A robot's battery slides in from behind and must not slide out again. Design the piece that closes it in, to be removed by hand in the field.

The pack's end face is 148 wide and 32 high, and lies 1 mm inside the torso's rear surface. The opening there is 154 wide. Two M4 thumb screws with 16 mm heads go into the frame at 85 mm each side of the pack's centre, at its mid-height. A foam pad, 120 × 14 × 1.5, is stuck to your part and squeezed to 1 mm against the pack.

The pack weighs 1.45 kg; allow 3 g rearward, which is 43 N spread along the pad. It sits outdoors in dust and splashes. Yearly need: 50.

This is a flat bar across the opening, laser-cut from 2 mm 5052 sheet and anodised against the weather. It needs no bend, because the pad fills the 1 mm between torso surface and pack.

The width is 16 mm, which backs the whole 14 mm pad and matches the thumb screws' heads. Half the load acts at each screw, 85 mm from the middle, and the centre of each half of the pad is 30 mm out. The bending moment is 21.5 × (85 − 30) = 1,180 N mm. The section modulus is 16 × 2²/6 = 10.7 mm³, so the stress is 110 MPa, below the roughly 190 MPa at which this sheet yields.

The ends are round about the screw holes, so no corner catches a hand. The holes are 4.5 mm, which lets both screws start easily.

CAD program (FreeCAD, mm):

```python
"""Battery strap."""

import FreeCAD as App
import Part
from FreeCAD import Vector

CLEAR = {2.5: 2.9, 3: 3.4, 4: 4.5, 5: 5.5}
STRAP_X = 85
STRAP_T = 2
STRAP_R = 16 / 2

outline = Part.Wire([
    Part.LineSegment(Vector(-STRAP_X, -STRAP_R, 0), Vector(STRAP_X, -STRAP_R, 0)).toShape(),
    Part.Arc(Vector(STRAP_X, -STRAP_R, 0), Vector(STRAP_X + STRAP_R, 0, 0), Vector(STRAP_X, STRAP_R, 0)).toShape(),
    Part.LineSegment(Vector(STRAP_X, STRAP_R, 0), Vector(-STRAP_X, STRAP_R, 0)).toShape(),
    Part.Arc(Vector(-STRAP_X, STRAP_R, 0), Vector(-STRAP_X - STRAP_R, 0, 0), Vector(-STRAP_X, -STRAP_R, 0)).toShape(),
])
strap = Part.Face(outline).extrude(Vector(0, 0, STRAP_T))

for x in (STRAP_X, -STRAP_X):
    strap = strap.cut(Part.makeCylinder(CLEAR[4] / 2, STRAP_T, Vector(x, 0, 0)))

result = strap
Part.show(result)
```
